Close a toy's battery case for good, so that a child can't reach the lithium cell inside. The case is a PP tray, 18 x 40.9 mm outside with 1.2 mm corner radii and 0.7 mm walls; heights are from its rim. The cell is 16 mm wide with its long edges rounded to 1.8 mm, reaches 0.35 mm above the rim, starts 0.9 mm from the case's rear face, and is pressed upward by a foam pad. At the middle of the front wall is a notch 6.8 mm wide, with a connector in it whose top lies 0.9 mm below the rim; this must not rise when the battery is plugged in. The closed battery slides into a tunnel whose roof is 1.3 mm above the rim, with rounded upper corners. It must stay shut in a 1 m fall. The quantity is 200,000 a year.

Permanent closing without screws or glue points to ultrasonic welding, so the lid is PP like the case and injection moulded.

It stands 1.05 mm above the rim, which leaves 0.25 mm under the tunnel's roof. Its upper edges slope in by 0.9 mm to follow the roof's rounded corners. Inside it is hollowed to leave a 0.7 mm top, which the cell just touches.

The weld is a shear joint. A lip 0.6 mm deep goes down inside the case's wall, 0.15 mm too large on each side, and that overlap melts as the lid sinks. Walls this thin have no room for a wider joint. A small taper at the lip's lower edge centres the lid before welding. The lip also runs across the rear, and for that the case must be longer. At 40.9 mm the cell starts 0.9 mm from the rear face, but the lip's inner side lies at 1.15 mm, so the lip would have to be cut away over 15.6 mm. That would leave nearly the whole rear edge unwelded, where a fingernail or a fall can open the seam over the cell. The case's designer is therefore asked for 0.4 mm more at the rear, where the tunnel is open: the case becomes 41.3 mm long, and the cell and the connector stay where they are in the tunnel. The cell then starts 1.3 mm from the rear face and clears the lip by 0.15 mm. The lid is drawn to this length.

At the front a tab 6.6 mm wide fills the notch and ends 0.1 mm above the connector, which holds it down.

The model, in FreeCAD:

```python
"""Battery lid, in its place on the case: the case's rim is at z = 15.6, and its front wall faces +y."""

import FreeCAD as App
import Part
from FreeCAD import Vector

WALL = 0.7  # the case's walls and the lid's top
PLAY = 0.1  # between mouldings that lie in each other
BODY_HALF_Y = 23.5
BAY_HALF, BAY_TOP, BAY_FRONT = 9.2, 16.9, 17.6
CASE_HALF = BAY_HALF - 0.2
CASE_TOP = BAY_TOP - 0.25
CASE_FRONT = BAY_FRONT - PLAY
REAR_ROOM = 0.4  # case and lid reach so much further back, to make room for the lip behind the cell
CASE_REAR = PLAY - BODY_HALF_Y - REAR_ROOM
CASE_SEAM = CASE_TOP - 1.05
WELD_DEPTH, WELD_GRIP, WELD_LIP_T = 0.6, 0.15, 0.6  # shear joint: the lid's lip is so much a side too large, and melts into the case's wall
CELL_T = 7.5
CELL_Z = CASE_TOP - WALL - CELL_T
CONTACT_SIZE = (8, 4, 5)
CONTACT_Z = CELL_Z + CELL_T / 2
SOCKET_GROOVE = 0.7
PLUG_TOP = CONTACT_Z + CONTACT_SIZE[2] / 2


def rounded(x0, x1, y0, y1, radius, z):
    up = Vector(0, 0, 1)
    left, right, rear, front = x0 + radius, x1 - radius, y0 + radius, y1 - radius
    return Part.Wire([
        Part.makeLine(Vector(left, y0, z), Vector(right, y0, z)),
        Part.makeCircle(radius, Vector(right, rear, z), up, 270, 360),
        Part.makeLine(Vector(x1, rear, z), Vector(x1, front, z)),
        Part.makeCircle(radius, Vector(right, front, z), up, 0, 90),
        Part.makeLine(Vector(right, y1, z), Vector(left, y1, z)),
        Part.makeCircle(radius, Vector(left, front, z), up, 90, 180),
        Part.makeLine(Vector(x0, front, z), Vector(x0, rear, z)),
        Part.makeCircle(radius, Vector(left, rear, z), up, 180, 270),
    ])


def tiers(outline, *levels):
    """Sections of one outline at (height, offset), for a loft."""
    return [outline(z, grow) for z, grow in levels]


def case_outline(z, grow):
    return rounded(-CASE_HALF - grow, CASE_HALF + grow, CASE_REAR - grow, CASE_FRONT + grow, 1.2 + grow, z)


ceiling, lip = CASE_TOP - WALL, WELD_GRIP - WALL
lid = Part.makeLoft(tiers(case_outline, (CASE_SEAM, 0), (CASE_TOP - 0.35, -0.3), (CASE_TOP, -0.9)), True, True)
# the lip of the shear joint, as moulded, with a lead-in; it runs on across the rear, behind the cell
lid = lid.fuse(Part.makeLoft(tiers(case_outline, (CASE_SEAM, lip), (CASE_SEAM - WELD_DEPTH + 0.2, lip), (CASE_SEAM - WELD_DEPTH, lip - 0.2)), True, True))
lid = lid.cut(Part.makeLoft(tiers(case_outline, (CASE_SEAM - WELD_DEPTH, lip - WELD_LIP_T), (ceiling, lip - WELD_LIP_T - 0.01)), True, True))
# a tab fills the notch over the socket, and holds it down
tab_width = CONTACT_SIZE[0] - 2 * SOCKET_GROOVE
tab_height = CASE_SEAM - PLUG_TOP - PLAY
lid = lid.fuse(Part.makeBox(tab_width, WALL, tab_height, Vector(-tab_width / 2, CASE_FRONT - WALL, CASE_SEAM - tab_height)))

result = lid.removeSplitter()
Part.show(result)
```
